A sealed housing is needed for a thruster motor that runs dry at 350 m, with 3.5 MPa outside; 1,200 a year. Measured from its front face, it takes two 8 × 22 × 7 mm shaft seals with a 2 mm ring between them, a 22 × 6 mm bearing from 20 mm on with a 1.5 mm spring washer ahead of it, and a stator of 40 mm diameter from 35 to 67 mm, whose 36 mm windings stand out 6 mm at each end. A cap closes it at 113 mm: its 37 × 2 mm O-ring sits 10 to 13 mm inside, with three M3 radial screws 5 mm from the end, and in front a duct hub with a 38 mm bore, 13 mm deep, is held by three M3 screws on a 15 mm radius. Each set of three is evenly spaced, and the two sets stand 60° apart.

The sea outside is the motor's cooler, so the can is 6061-T6 with the stator glued straight to its wall. It is turned and anodised.

Over the stator the outside is 44 mm and the wall 2 mm, or 1.7 mm under a shallow groove. There the hoop stress is 3.5 × 22/1.7 = 45 MPa.

Sea pressure pushes the seals inward with 3.5 × 330 mm² = 1,155 N. A 2.5 mm wall with a 9 mm bore backs them, at 7 MPa in shear. That wall also splits the machining: the seal seat is bored from the front, while the seats for bearing, stator and cap are cut from the rear in one chucking, so they share an axis.

At the rear the bore opens to 41.3 mm. The O-ring, 41 mm outside when free, then passes the screw holes unsqueezed. The outside grows to 46 mm there to give the countersunk heads metal.

The part in CadQuery (millimetres):

```python
"""Motor can. z runs from the front face, which lies at z = 11, toward the rear."""

import cadquery as cq

MOTOR_D = 44
MOTOR_NOSE_Z = 11
MOTOR_SEAM_Z = 72
MOTOR_CAP_Z = 124
STATOR_D = 40
STATOR_Z = 46
FRONT_BEARING_Z = 31
BEARING_SEAT = 22.03
FRONT_BEARING_W = 6
PRELOAD_H = 1.5
SEAL_D = 22
SEAL_W = 7
SEAL_RING_T = 2
PITCH = 0.5  # M3
CLEAR = 3.4
HEAD_D = 6.72  # ISO 10642
EDGE = 0.4

DUCT_SCREW_ANGLES, CAP_SCREW_ANGLES = (0, 120, 240), (60, 180, 300)
DUCT_SCREW_R = 15
HUB_TOP = 24
CAN_NOSE_D = 37.8
MOTOR_SCREW_Z = 119
SEAL_BACK_Z = MOTOR_NOSE_Z + 2 * SEAL_W + SEAL_RING_T  # the rear seal's back
SEAL_WALL_BORE, WINDING_Z, MOTOR_RELIEF_D, MOTOR_RELIEF_Z = 9, FRONT_BEARING_Z + FRONT_BEARING_W, STATOR_D + 1.3, MOTOR_SCREW_Z - 3
PRELOAD_Z = FRONT_BEARING_Z - PRELOAD_H
CAP_D = MOTOR_D + 2
SHOULDER_Z = HUB_TOP + 0.3
RIM_Z = 110

# (d, z) with z rising
outer = [
    (CAN_NOSE_D - 2 * EDGE, MOTOR_NOSE_Z),
    (CAN_NOSE_D, MOTOR_NOSE_Z + EDGE),
    (CAN_NOSE_D, SHOULDER_Z),
    (MOTOR_D - 2 * EDGE, SHOULDER_Z),
    (MOTOR_D, SHOULDER_Z + EDGE),
    # seam groove
    (MOTOR_D, MOTOR_SEAM_Z),
    (MOTOR_D - 0.6, MOTOR_SEAM_Z),
    (MOTOR_D - 0.6, MOTOR_SEAM_Z + 1),
    (MOTOR_D, MOTOR_SEAM_Z + 1),
    (MOTOR_D, RIM_Z),
    (CAP_D - 2 * EDGE, RIM_Z),
    (CAP_D, RIM_Z + EDGE),
    (CAP_D, MOTOR_CAP_Z - EDGE),
    (CAP_D - 2 * EDGE, MOTOR_CAP_Z),
]
inner = [
    (SEAL_D + 0.8, MOTOR_NOSE_Z),
    (SEAL_D, MOTOR_NOSE_Z + 1),
    (SEAL_D, SEAL_BACK_Z),
    (SEAL_WALL_BORE, SEAL_BACK_Z),
    (SEAL_WALL_BORE, PRELOAD_Z),
    (BEARING_SEAT, PRELOAD_Z),
    (BEARING_SEAT, WINDING_Z - 0.4),
    (22.8, WINDING_Z),
    (38, WINDING_Z),
    (38, STATOR_Z),
    (STATOR_D + 0.05, STATOR_Z),
    (STATOR_D + 0.05, MOTOR_RELIEF_Z - 1.8),
    (MOTOR_RELIEF_D, MOTOR_RELIEF_Z),
    (MOTOR_RELIEF_D, MOTOR_CAP_Z - 0.4),
    (MOTOR_RELIEF_D + 0.8, MOTOR_CAP_Z),
]

motor_can = (
    cq.Workplane("XZ")
    .polyline([(d / 2, z) for d, z in outer + inner[::-1]])
    .close()
    .revolve(360, (0, 0, 0), (0, 1, 0))
)

# Tapped holes in the nose; threads are plain, at the major diameter
nose = cq.Workplane("XY", origin=(0, 0, MOTOR_NOSE_Z))
for d, depth in ((3, 6), (3 - PITCH, 6 + 3 * PITCH)):
    motor_can = motor_can.cut(
        nose.polarArray(DUCT_SCREW_R, DUCT_SCREW_ANGLES[0], 360, len(DUCT_SCREW_ANGLES))
        .circle(d / 2)
        .extrude(depth)
    )

# Countersunk clearance holes that run toward the z axis
cap_screw = (
    cq.Workplane("XZ", origin=(MOTOR_D / 2 + 1, 0, MOTOR_SCREW_Z))
    .polyline([
        (0.6, 0),
        (0.6, HEAD_D / 2),
        (0, HEAD_D / 2),
        (-(HEAD_D - CLEAR) / 2, CLEAR / 2),
        (-3.6, CLEAR / 2),
        (-3.6, 0),
    ])
    .close()
    .revolve(360, (0, 0, 0), (1, 0, 0))
)
for a in CAP_SCREW_ANGLES:
    motor_can = motor_can.cut(cap_screw.rotate((0, 0, 0), (0, 0, 1), a))

result = motor_can
```
